Please design the bearing for the middle joint of a prosthetic finger.

A steel axle, 2.98 mm in diameter, is fixed in two aluminium ears whose inner faces are 10.6 mm apart. Between them turns a printed nylon fingertip. Its eye has an outside radius of 3.7 mm and is 10.2 mm wide, centred between the ears. A slot 4.3 mm wide is cut through the middle of the eye for a link. The eye can be bored to suit the bearing.

The joint turns 104° each time the hand closes. At worst it carries 560 N across the axle, at rest. It is open to rain and sweat and gets no regular oil. The nylon tears at about 42 MPa and should not rub on the ears. 480 a year.

Steel running directly in slotted nylon would wear and load the slot's edges. One full-length bush bridges the slot and turns with the fingertip. Phosphor bronze runs on a steel axle with little oil and does not rust; the bush is turned from bar.

The bore is 3.02 mm, 0.04 mm over the axle. The outside is 4 mm nominal and 4.04 mm as made, for a press fit. That leaves a wall of 0.5 mm in the bush and 1.7 mm of nylon round it; a thicker bush would take its wall from the eye. Outside the slot 5.9 mm of nylon bears: 560/(4 × 5.9) = 24 MPa. A knurl keeps the bush from turning in the plastic, and 0.2 mm chamfers lead it in. The model shows only a plain cylinder there, so the drawing must call for the knurl, 4.04 mm over its crests.

At 10.5 mm it stands 0.15 mm out of the eye on each side. Bronze, not nylon, then meets the ears, with 0.1 mm of total end play.

The part in FreeCAD (millimetres):

```python
"""Tip bush."""

import FreeCAD as App
import Part
from FreeCAD import Vector

PROXIMAL_HALF = 7
MIDDLE_AXLE = (3, 12.2, 2, PROXIMAL_HALF)
TIP_BUSH_D = 4
TIP_BUSH_LENGTH = 10.5
PRESS = 0.02
TIP_BUSH = (MIDDLE_AXLE[0] + PRESS, TIP_BUSH_D, TIP_BUSH_LENGTH)


def knurled_bush(bore, d, length):  # drawn plain, to the crests of the knurl that bites in the nylon
    base = Vector(0, 0, -length / 2)
    part = Part.makeCylinder((d + 2 * PRESS) / 2, length, base)
    part = part.makeChamfer(0.2, [e for e in part.Edges if isinstance(e.Curve, Part.Circle)])
    return part.cut(Part.makeCylinder(bore / 2, length, base))


result = knurled_bush(*TIP_BUSH)
Part.show(result)
```
